This part holds eight heat pipes against a processor lid and takes the clamping load. The lid is 47 mm in x and 68 mm in y; heights count from it, positions from its centre.

The pipes run along x at 8.5 mm pitch. Each is a D, 6 mm wide and 4.8 mm deep, its flat level with the lid. From x = 19.3 or 20.3 mm outward they bend upward at 12 mm radius, leaning outward in y.

At each end, a steel bracket lies 5 mm above the lid and brings 394 N toward it, centred at y = ±51. M3 countersunk screws at x = ±16, y = ±41 come from the lid side into the bracket. The processor's carrier has two posts, needing a 5 mm hole at (-6, 41) and a 3.4 mm hole at (0, -41). Indoor air, 85 °C at most. Yearly need: 50,000.

With the pipes touching the lid themselves, the block mainly has to hold them and stay stiff, so aluminium does. I extrude 6063-T6 with the grooves running along x, saw it to 48 mm and nickel plate it so that solder wets it.

The face is 48 x 70 mm and covers the lid. Grooves 6.1 mm wide leave room for solder and 2.4 mm lands between them. Their ends are milled to climb at 16°, following the bends.

The body is 12 mm thick, of which about 7 mm remains above a groove. With the load spread over the lid, bending there stays under 40 MPa.

Ears 4.5 mm thick reach y = ±47, with their backs 5 mm above the lid for the brackets. The ear's root sees 394 x 16 / 162 = 39 MPa. The ears' undersides stand 0.5 mm clear of the lid plane, and the screw heads sink into them.

CAD program (FreeCAD, mm):

```python
"""Base."""

from math import radians, tan
import FreeCAD as App
import Part
from FreeCAD import Vector

HEIGHT = 145
TOP_FIN_Y = -59.2
PIPE_PITCH = 11.2
PIPE_X = (31.3, 32.3, 31.3, 32.3)
TIP_H = 7.8
PIPE_BEND, PIPE_KNEE_Y, PIPE_SUNK = 12, 58.5, 1.8  # the pipe maker's least radius, the offset bend, axis above the lid
LID_Y = TOP_FIN_Y - TIP_H + HEIGHT
BASE_W, FACE_L, BASE_L, BASE_T, GROOVE_PITCH, GROOVE_W = 48, 70, 94, 12, 8.5, 6.1
FLARE_W, FLARE_ANGLE = 6.35, 16  # the grooves' ends climb with the pipes' bends
EAR_STEP, EAR_T, EAR_SCREW_X, EAR_SCREW_Z = 0.5, 4.5, 16, 41
EAR_CLEARANCE = 3.4
EAR_HEAD = 6.72
POST_HOLES = ((-6, EAR_SCREW_Z, 5), (0, -EAR_SCREW_Z, EAR_CLEARANCE))  # x, y, d: the carrier's two unlike posts, the large one at pin 1
EAR_SCREWS = [(sx * EAR_SCREW_X, sz * EAR_SCREW_Z) for sz in (1, -1) for sx in (-1, 1)]


def pipe_corners(k):
    """Where pipe k turns up from its groove, and where it turns into its leg: between them it leans out to its holes in the fins.

    Both points are in the whole cooler's axes: y runs toward the lid, which lies at LID_Y, and z is the base's y.
    """
    return (Vector(PIPE_X[k], LID_Y - PIPE_SUNK, (k + 0.5) * GROOVE_PITCH),
            Vector(PIPE_X[k], PIPE_KNEE_Y, (k + 0.5) * PIPE_PITCH))


def long_edges(shape):
    """The edges that run along x over the base's whole width."""
    return [e for e in shape.Edges if e.BoundBox.XLength > BASE_W - 0.01]


def blank():
    """The extruded base without its grooves; the contact face is z = 0."""
    ear = EAR_STEP + EAR_T
    half = [(FACE_L / 2, 0), (FACE_L / 2 + EAR_STEP, EAR_STEP), (BASE_L / 2, EAR_STEP), (BASE_L / 2, ear),
            (FACE_L / 2, ear), (FACE_L / 2, BASE_T)]
    outline = half + [(-y, z) for y, z in half[::-1]]
    points = [Vector(-BASE_W / 2, y, z) for y, z in outline + outline[:1]]
    body = Part.Face(Part.makePolygon(points)).extrude(Vector(BASE_W, 0, 0))
    body = body.makeFillet(1, [e for e in long_edges(body) if e.CenterOfMass.z > BASE_T - 0.01])
    # the ears' tips and their roots
    return body.makeFillet(0.5, [
        e for e in long_edges(body)
        if abs(e.CenterOfMass.y) > BASE_L / 2 - 0.01 or abs(e.CenterOfMass.z - ear) < 0.01
    ])


def grooves():
    r = GROOVE_W / 2
    depth = PIPE_SUNK + r
    groove = Part.makeBox(BASE_W, GROOVE_W, depth, Vector(-BASE_W / 2, -r, 0))
    groove = groove.makeFillet(r - 0.01, [e for e in long_edges(groove) if e.CenterOfMass.z > depth - 0.01])
    n = len(PIPE_X)
    return [groove.translated(Vector(0, (i + 0.5) * GROOVE_PITCH, 0)) for i in range(-n, n)]


def flare_line(k):
    """The middle line of groove k's end, which climbs in the plane of its pipe's bend."""
    corner, knee = pipe_corners(k)
    start = Vector(corner.x - PIPE_BEND - 0.5, corner.z, PIPE_SUNK)
    lean = Vector(0, knee.z - corner.z, corner.y - knee.y).normalize()
    return start, start + (Vector(1, 0, 0) + lean * tan(radians(FLARE_ANGLE))) * (BASE_W / 2 + FLARE_W / 2 - start.x)


def flare(start, end):
    r, length = FLARE_W / 2, (end - start).Length
    along = (end - start).normalize()
    across = Vector(0, 0, 1).cross(along).normalize()
    up = along.cross(across)
    origin = start - along * (r / 2)

    def point(x, y):
        return origin + across * x + up * y

    sides = Part.makePolygon([point(-r, 0), point(-r, -FLARE_W), point(r, -FLARE_W), point(r, 0)])
    arc = Part.Arc(point(r, 0), point(0, r), point(-r, 0)).toShape()
    return Part.Face(Part.Wire(sides.Edges + [arc])).extrude(along * (length + r / 2))


base = blank().cut(grooves())
for k in range(len(PIPE_X)):
    end_cut = flare(*flare_line(k))
    pair = [end_cut, end_cut.mirror(Vector(0, 0, 0), Vector(1, 0, 0))]
    base = base.cut(pair + [s.mirror(Vector(0, 0, 0), Vector(0, 1, 0)) for s in pair])

for x, y in EAR_SCREWS:
    base = base.cut(Part.makeCylinder(EAR_CLEARANCE / 2, BASE_T, Vector(x, y, 0)))
    base = base.cut(Part.makeCone(EAR_HEAD / 2, 0, EAR_HEAD / 2, Vector(x, y, EAR_STEP)))

for x, y, d in POST_HOLES:
    base = base.cut(Part.makeCylinder(d / 2, BASE_T, Vector(x, y, 0)))

result = base.removeSplitter()
Part.show(result)
```
